Each cheek of a robot's wrist housing has a belt drive that must be closed against water. One design has to serve both sides. Datum: the wrist's tilt axis on the cheek's machined land; x forward, heights above the land.

- Land: 62 mm radius round the axis, straight edges backward, blunt end at x -295; 0.5 mm gasket.
- M4 threads at (54, 0), (-40, ±52.5), (-195, ±52.5), (-277, 0).
- One side: pulley and belt of 30 mm radius at x 0, up to 18 high; pulley of 21 mm radius at x -160, up to 19.5.
- Other side: shaft end of 10 mm radius at x 0, up to 18.2; pulley of 21 mm radius at x -230, up to 6.
- The wrist passes an opening whose edge is 53 above the land.
- IP67; knocks from cartons.
- 600 a year.

A gasket joint for IP67 wants a stiff, flat rim, and knocks want a real wall. A sand casting in A356 with a faced rim gives both. At 600 a year a pattern pays where a die would not.

The cover is a dish 26 mm high with walls of about 4 mm. Inside it is 22 mm deep, and with the gasket that clears the tallest pulley by more than 2 mm. The height is needed only as far back as that pulley's edge at x -181, so the dish runs out low toward the back, where the other side's pulley stands just 6 mm high. It is symmetrical about x, so the same piece fits both cheeks.

Six bosses stand inside the rim. The M4 heads sit in counterbores 4 mm above the joint, which keeps the screws short and the heads inside the outline, where cartons can't catch them.

CAD program (CadQuery, mm):

```python
"""Side cover."""

import math
import cadquery as cq

STOCK = 3  # left on cast faces that are machined
CLEAR = {3: 3.4, 4: 4.5, 5: 5.5, 6: 6.6, 8: 9, 10: 11, 12: 13.5}
COUNTERBORE = {3: 6.5, 4: 8, 5: 10, 6: 11, 8: 15, 10: 18}
CHEEK_R = 63
SIDE_COVER_ROWS = [(0, 2, -293), (8, 3.5, -280), (15.5, 8, -256), (21, 15, -226), (24.5, 25, -198), (26, 40, -176)]

COVER_SCREWS = [(54, 0), (-40, 52.5), (-40, -52.5), (-195, 52.5), (-195, -52.5), (-277, 0)]


def cheek_outline(z, inset, back):
    """Round about the tilt axis, straight along the belt, and drawn in to a blunt nose at the back."""
    r = CHEEK_R - inset
    start = back + 1.25 * r
    return (
        cq.Workplane("XY", origin=(0, 0, z))
        .moveTo(0, -r)
        .threePointArc((r, 0), (0, r))
        .lineTo(start, r)
        .bezier([(start, r), (back + 0.35 * r, r), (back, 0.85 * r), (back, 0)])
        .bezier([(back, 0), (back, -0.85 * r), (back + 0.35 * r, -r), (start, -r)])
        .close()
        .val()
    )


def lofted(rows):
    return cq.Workplane(obj=cq.Solid.makeLoft([cheek_outline(*row) for row in rows]))


SIDE_COVER_GRIP = 4


def side_cover_outside():
    """A shallow dish that runs out toward the back; its rim lies on z = 0."""
    rows = [(-STOCK, SIDE_COVER_ROWS[0][1] - 0.2, SIDE_COVER_ROWS[0][2] - 1), *SIDE_COVER_ROWS[1:]]
    return lofted(rows)


def side_cover_room():
    rows = [(-STOCK, 6, -285), (5, 7.5, -274), (12, 11.5, -252), (17.3, 17, -224), (20.6, 26, -197), (22, 40, -176)]
    room = lofted(rows)
    for u, v in COVER_SCREWS:
        x, y = (u, v + math.copysign(2, v)) if v else (u + math.copysign(2, u), 0)
        boss = cq.Solid.makeCone(7.5, 8.5, 27 + STOCK, cq.Vector(x, y, -STOCK - 2))
        room = room.cut(cq.Workplane(obj=boss))
    return room


cover = side_cover_outside().cut(side_cover_room())

# rim
cover = cover.cut(
    cq.Workplane("XY", origin=(-116, 0, 0)).box(380, 150, STOCK, centered=(True, True, False)).translate((0, 0, -STOCK))
)

# screws
cover = (
    cover.copyWorkplane(cq.Workplane("XY", origin=(0, 0, SIDE_COVER_GRIP + 22)))
    .pushPoints(COVER_SCREWS)
    .cboreHole(CLEAR[4], COUNTERBORE[4], 22)
)

result = cover
```
